Technicians pull a fan module out of a running switch by a grip on its front, with up to 150 N straight outward and no lasting bend. The grip is held from behind by two M2.5 screws, 21.5 mm apart, which reach 3.8 mm beyond the front plate; its feet must pass 4.8 mm holes in a label and seat on the plate. It may stand out 23 mm from the plate at most, is touched with bare hands and gloves, and is needed 30,000 times a year.

A plain U of round rod gives a smooth grip and two flat feet. Stainless 304 needs no plating that hands could wear off.

The rod is 4 mm thick. Taken as a simple beam, its bar carries 150 × 21.5/4 = 806 Nmm, which gives 128 MPa against a yield of about 205. A 3 mm rod would reach 304 MPa and leave only 0.25 mm of wall round an M2.5 thread; here the wall is 0.75 mm. The feet pass the label's holes with 0.4 mm all round.

The bar's centre stands 17.5 mm out, so the handle ends at 19.5 mm. That leaves 15.5 mm behind the bar and 17.5 mm between the legs, room for one finger.

The rod is bent to a 5 mm centreline radius, which keeps the legs straight for drilling. Threads are 5 mm deep for 3.8 mm of screw, so the screws clamp before they bottom. Tumbling smooths the ends.

The model, in CadQuery:

```python
"""Handle."""

import cadquery as cq

HANDLE_SPAN = 21.5
HANDLE_OUT = 17.5
HANDLE_D = 4
HANDLE_R = 5
HANDLE_THREAD = 2.5
HANDLE_TAP = 5
HANDLE_CORE = 2.05
HANDLE_DRILL = 6.5


def turned(points):
    """A body of revolution about z, from its (radius, z) corners."""
    return cq.Workplane("XZ").polyline(points).close().revolve(360, (0, 0, 0), (0, 1, 0))


ends = [(s * HANDLE_SPAN / 2, 0, 0) for s in (-1, 1)]
path = (
    cq.Workplane("XZ")
    .moveTo(-HANDLE_SPAN / 2, 0)
    .lineTo(-HANDLE_SPAN / 2, HANDLE_OUT - HANDLE_R)
    .tangentArcPoint((HANDLE_R, HANDLE_R))
    .lineTo(HANDLE_SPAN / 2 - HANDLE_R, HANDLE_OUT)
    .tangentArcPoint((HANDLE_R, -HANDLE_R))
    .lineTo(HANDLE_SPAN / 2, 0)
)
handle = cq.Workplane("XY", origin=ends[0]).circle(HANDLE_D / 2).sweep(path)

tapped_hole = turned(
    [
        (0, 0),
        (HANDLE_THREAD / 2, 0),
        (HANDLE_THREAD / 2, HANDLE_TAP),
        (HANDLE_CORE / 2, HANDLE_TAP),
        (HANDLE_CORE / 2, HANDLE_DRILL),
        (0, HANDLE_DRILL + 0.3 * HANDLE_CORE),
    ]
)
for end in ends:
    handle = handle.cut(tapped_hole.translate(end))

result = handle
```
